A vacuum gripper hangs below a robot's tool flange on a frame of posts. This part joins the posts above to the gripper's feet below.

Positions are from the centre, angles as seen from above.
- Above: six posts, 18 mm across, on a 140 mm circle, the first at 15°. Each has an M8 thread in its end, with 14 mm to be engaged.
- Below: four feet, 25 mm across, on an 84 mm circle, the first at 20°, also with M8 threads and 14 mm engaged.
- Screws: M8 × 25 cap screws. No head may stand proud of either face.
- Hanging load: 1,770 N.
- Mass counts against the robot's payload.
- Dry hall with cardboard dust.
- Each robot has one; 1,000 are needed a year.

Posts and feet sit on different circles, so the load crosses the part sideways and a plain disc carries it: 1,770 N is 295 N at each post and 443 N at each foot. Aluminium 6061-T6 keeps it light. It is turned from bar, drilled and anodised.

The disc is 170 mm across, which leaves 6 mm outside the 18 mm posts. It is 20 mm thick. Counterbores of 15 mm, 9 mm deep, hide the 8 mm heads and leave 11 mm under them, so an M8 × 25 engages the 14 mm asked.

The posts' screws go in from below and the feet's from above, each from the side opposite its thread. The two circles are 28 mm apart in radius, so the counterbores don't meet. The middle has a 40 mm hole.

The model, in FreeCAD:

```python
"""Lower disc."""

import math
import FreeCAD as App
import Part
from FreeCAD import Vector

CLEAR_HOLE = {3: 3.4, 4: 4.5, 5: 5.5, 6: 6.6, 8: 9, 10: 11, 12: 13.5, 16: 17.5, 20: 22}
SINK = {5: 10, 6: 11, 8: 15, 10: 17.5, 12: 20, 16: 28, 20: 40}


def polar(radius, angle):
    return radius * math.cos(math.radians(angle)), radius * math.sin(math.radians(angle))


def circle_of(count, diameter, start=0):
    return tuple(polar(diameter / 2, start + 360 * k / count) for k in range(count))


def spun(corners):
    """A section (radius, height) revolved about z."""
    points = [Vector(r, 0, z) for r, z in corners]
    face = Part.Face(Part.makePolygon(points + points[:1]))
    return face.revolve(Vector(0, 0, 0), Vector(0, 0, 1), 360)


def drilled(z, way, spots, size, depth, sink):
    """Counterbored through holes, from the face at z whose outward normal is way along z."""
    over = 1
    inward = Vector(0, 0, -way)
    holes = []
    for x, y in spots:
        start = Vector(x, y, z + way * over)
        holes.append(Part.makeCylinder(CLEAR_HOLE[size] / 2, depth + 2 * over, start, inward))
        holes.append(Part.makeCylinder(SINK[size] / 2, sink + over, start, inward))
    return holes


DISC_D = 170
DISC_T = 20
BORE_D = 40
LEAD = 0.8
POSTS, FEET = circle_of(6, 140, 15), circle_of(4, 84, 20)
LOWER_DISC_POSTS = drilled(0, -1, POSTS, 8, DISC_T, 9)
LOWER_DISC_FEET = drilled(DISC_T, 1, FEET, 8, DISC_T, 9)

# every edge of the turned blank is chamfered by LEAD
blank = spun([
    (DISC_D / 2 - LEAD, 0),
    (DISC_D / 2, LEAD),
    (DISC_D / 2, DISC_T - LEAD),
    (DISC_D / 2 - LEAD, DISC_T),
    (BORE_D / 2 + LEAD, DISC_T),
    (BORE_D / 2, DISC_T - LEAD),
    (BORE_D / 2, LEAD),
    (BORE_D / 2 + LEAD, 0),
])

result = blank.cut(LOWER_DISC_POSTS + LOWER_DISC_FEET).removeSplitter()
Part.show(result)
```
